This piece closes the top of a robot's sprung wheel guide and takes the thrust of springs and bump stop.

Datum: midway between the two guide rods, in the plane where the springs end.
- Rods of 12 mm diameter stand at 42 mm to either side. They end 6 mm above the datum plane and have M5 threads in their ends; the piece must hold them parallel.
- A spring of 19 mm diameter round each rod pushes up with at most 59 N.
- A rubber buffer, 20 mm in diameter with an M6 x 18 stud, hangs in the middle. It can carry 420 N if the robot leans on one wheel.
- The assembled guide is fitted from below through an opening 118 mm long, reaching 18 mm to one side of the rods' plane and 26 mm to the other.
- Indoors; 600 a year.

The buffer load bends this piece like a beam on two supports: 420 N × 84 mm / 4 = 8.8 N m. At 22 mm wide and 12 mm thick, less the 6 mm hole in the middle, the section modulus is 16 × 12² / 6 = 384 mm³, so the stress is 23 MPa. Aluminium 6061-T6 carries that easily.

It is milled from bar in two set-ups. The rod seats are 12 mm bores, 6 mm deep with a lead-in, both cut in one clamping so that their spacing and direction agree. The remaining 6 mm forms a floor, through which M5 screws pull the rods home. The springs bear on the flat face round the seats: 22 mm covers their 19 mm diameter. A tapped M6 hole in the middle takes the buffer's stud. At 106 mm long the block passes the 118 mm opening with 6 mm at each end.

The part in CadQuery (millimetres):

```python
"""Upper block."""

import cadquery as cq

CLEAR = {3: 3.4, 4: 4.5, 5: 5.5, 6: 6.6, 10: 10.5}
LEAD_IN = 0.5
GUIDE_Y = 42
ROD_D = 12
ROD_SEAT = 6
BLOCK_T = 12
BLOCK_CORNER = 4
BRIDGE_HALF = 53
BRIDGE_W = 22
RODS = [(0, GUIDE_Y), (0, -GUIDE_Y)]

block = (
    cq.Workplane("XY")
    .box(BRIDGE_W, 2 * BRIDGE_HALF, BLOCK_T, centered=(True, True, False))
    .edges("|Z")
    .fillet(BLOCK_CORNER)
)

# Rod seats in the underside, with a lead-in at the mouth
block = (
    block.faces("<Z")
    .workplane(origin=(0, 0, 0))
    .pushPoints(RODS)
    .hole(ROD_D, ROD_SEAT)
    .faces("<Z")
    .edges(cq.selectors.RadiusNthSelector(-1))
    .chamfer(LEAD_IN)
)

# Screw holes through the seats and the hole in the middle
result = (
    block.faces(">Z")
    .workplane(origin=(0, 0, 0))
    .pushPoints(RODS)
    .hole(CLEAR[5])
    .faces(">Z")
    .workplane(origin=(0, 0, 0))
    .hole(6)
)
```
